A tracked mower's left wheels run in a channel beside its frame. This part holds the axles' outer ends and ties them to the frame. Millimetres: x forward from mid-machine, y left from the centre plane, z up from the ground.

- Frame side plate: outer face y 308.
- Inner channel plate, existing: y 334 to 338, top edge z 160.
- Three ribs, existing, 4 thick, welded to the side plate and to the top of this part: at x -294 and -160 out to y 366, at x 110 out to y 358.
- Wheel stacks: up to 103.2 wide, centred on y 390, on M20 bolts.
- Axles: x -324 and 6 at z 89; the front one slides from x 298 to 346 at z 107.
- Rollers: radius 65. Front wheel: radius 78, 12 thick.
- Track guide horns: within 28 of y 390 at the root and 20.5 at the tip; they pass below at z 48, and round the front axle at radius 59.
- Two M12 tension nuts, x 150 to 172, y 390, z 107, need a spanner.
- Load: 1,500 N upward through the wheels; 500 N sideways at the front axle.
- Mud and wet grass. 400 a year.

The part needs a wall outside the wheels and a bridge back to the frame, so one fold does both. It is laser cut from 4 mm S235, bent once and welded; no press tool is needed for 400 a year.

The wall's inner face is at y 442, which leaves 104 mm for the 103.2 mm stacks. Its lower edge at z 58 clears the horns by 10 mm. The top flange lies on the inner plate at z 160, 6 mm above the rollers, and reaches the side plate. There 1,500 N at 82 mm makes 123 N m; over 623 mm of 4 mm plate that is 74 MPa if the whole length shares it and the ribs take nothing.

The front wheel stands 21 mm above the flange, so a 24 mm slot lets it through, and a 56 mm wide opening at the front edge clears the horns when the axle is back. A 42 mm notch in wall and flange admits the spanner. The axle holes are 20.5 mm.

The model, in CadQuery:

```python
"""Left track beam."""

import math

import cadquery as cq

PLATE = 4
DISC = 12
EDGE_BREAK = 0.3  # on the cut edges of sheet that a hand meets; the flat blanks are brushed to it
TRACK_Y = 390
TRACK_T = 24
CORE_H = 5
GUIDE_OUT = 28
ROLLER_R, IDLER_R = 65, 78
ROLLER_XS, IDLER_X = (-324, 6), 338
ROLLER_Z, IDLER_Z = TRACK_T + ROLLER_R, TRACK_T + CORE_H + IDLER_R
SPACER_BORE = 20.5
SIDE_Y = 308
BEAM_W, BEAM_TOP, BEAM_LOW, BEAM_REAR, BEAM_WEB_REAR, BEAM_NOSE = 112, 164, 58, -348, -307, 384
NOTCH_X, NOTCH_W, NOTCH_LOW, NOTCH_DEEP = 171, 42, 108, 74
SLOT_BACK, SLOT_AHEAD, IDLER_CUT = 40, 8, 113  # the slot of the idler's axle, from where it stands; the cut in the beam's top for its disc


def break_edges(part):
    """Chamfers the outline and the windows of a piece of sheet, on both faces. Round holes lie under screws and nuts, and are drawn square"""
    faces = sorted(part.faces().vals(), key=lambda face: face.Area())
    touching = {}
    for face in faces:
        for edge in face.Edges():
            touching.setdefault(hash(edge), []).append(face)
    skin = faces[-2:]
    for face in skin:  # both faces, on over the bends
        for edge in face.Edges():
            middle = edge.positionAt(0.5)
            normal = face.normalAt(middle).normalized()
            for other in touching[hash(edge)]:
                if other not in skin and other.normalAt(middle).normalized().dot(normal) > 0.999:
                    skin.append(other)
    wedges = []
    for edge in [edge for face in skin for edge in face.Edges()]:  # the outline runs out in the corners beside the bends
        sides = touching[hash(edge)]
        if len(edge.Vertices()) == 1 or all(side in skin for side in sides):
            continue
        corner = edge.startPoint()
        a, b = [side.normalAt(corner).normalized() * (EDGE_BREAK / 2) for side in sides]
        profile = cq.Wire.makePolygon([corner + a + b, corner + a - b * 3, corner - a * 3 + b], close=True)
        if edge.geomType() == "LINE":
            wedges.append(cq.Solid.extrudeLinear(profile, [], edge.endPoint() - corner))
        else:
            centre = edge.arcCenter()
            axis = (corner - centre).cross(edge.positionAt(0.5) - centre).normalized()
            angle = math.degrees(edge.Length() / edge.radius())
            wedges.append(cq.Solid.revolve(profile, [], angle, centre, centre + axis))
    return cq.Workplane(obj=part.val().cut(*wedges).clean())


def beam_wall(top):
    """The outline of the wall of a track beam, up to that height."""
    corners = [
        (BEAM_WEB_REAR, top),
        (BEAM_REAR, ROLLER_Z + 8),
        (BEAM_REAR, BEAM_LOW),
        (BEAM_NOSE, BEAM_LOW),
        (BEAM_NOSE, top - 2),
        (IDLER_X - 2, top - 2),
        (IDLER_X - 2, top),
        (BEAM_WEB_REAR, top),
    ]
    return cq.Sketch().polygon(corners).vertices("<X").fillet(15).reset().vertices(">X").fillet(44).reset()


def make_right_track_beam(brushed=True):
    face_y, web_front = -TRACK_Y - BEAM_W / 2, IDLER_X - 2

    # the wall, with its two axle holes and the idler's slot
    inside = (0, face_y + PLATE, 0)
    wall = cq.Workplane("XZ", origin=inside).placeSketch(beam_wall(BEAM_TOP - 2 * PLATE)).extrude(PLATE)
    axle_holes = (
        cq.Workplane("XZ", origin=inside)
        .pushPoints([(x, ROLLER_Z) for x in ROLLER_XS])
        .circle(SPACER_BORE / 2)
        .extrude(PLATE)
    )
    idler_slot = (
        cq.Workplane("XZ", origin=inside)
        .center(IDLER_X + (SLOT_AHEAD - SLOT_BACK) / 2, IDLER_Z)
        .slot2D(SLOT_BACK + SLOT_AHEAD + SPACER_BORE, SPACER_BORE)
        .extrude(PLATE)
    )
    wall = wall.cut(axle_holes).cut(idler_slot)

    # the square bend between the wall and the top
    bend_y, bend_z = face_y + 2 * PLATE, BEAM_TOP - 2 * PLATE
    diagonal = PLATE * math.sqrt(0.5)
    bend = (
        cq.Workplane("YZ", origin=(BEAM_WEB_REAR, 0, 0))
        .moveTo(face_y, bend_z)
        .threePointArc((bend_y - 2 * diagonal, bend_z + 2 * diagonal), (bend_y, BEAM_TOP))
        .lineTo(bend_y, BEAM_TOP - PLATE)
        .threePointArc((bend_y - diagonal, bend_z + diagonal), (face_y + PLATE, bend_z))
        .close()
        .extrude(web_front - BEAM_WEB_REAR)
    )

    top = (
        cq.Workplane("XY", origin=(0, 0, BEAM_TOP - PLATE))
        .polyline([
            (BEAM_WEB_REAR, face_y + 2 * PLATE),
            (web_front, face_y + 2 * PLATE),
            (web_front, -SIDE_Y - 16),
            (web_front - 20, -SIDE_Y),
            (BEAM_WEB_REAR, -SIDE_Y),
        ])
        .close()
        .extrude(PLATE)
    )
    front = (web_front, -TRACK_Y, BEAM_TOP - PLATE)
    top = top.cut(cq.Workplane("XY", origin=front).slot2D(2 * IDLER_CUT, 2 * DISC).extrude(PLATE))  # the idler stands through here
    top = top.cut(
        cq.Workplane("XY", origin=front).rect(2 * GUIDE_OUT, 2 * GUIDE_OUT).extrude(PLATE).edges("|Z").fillet(8)
    )  # and the track's horns come down here

    # the notch that lets a spanner onto the tension nuts
    notch = (
        cq.Workplane("XZ", origin=(NOTCH_X, face_y + NOTCH_DEEP, BEAM_TOP))
        .rect(NOTCH_W, 2 * (BEAM_TOP - NOTCH_LOW))
        .extrude(NOTCH_DEEP)
        .edges("|Y")
        .fillet(4)
    )

    beam = wall.union(bend).union(top).cut(notch)
    if brushed:
        beam = break_edges(beam)
    return beam


brushed = True

result = make_right_track_beam(brushed).mirror("XZ")
```
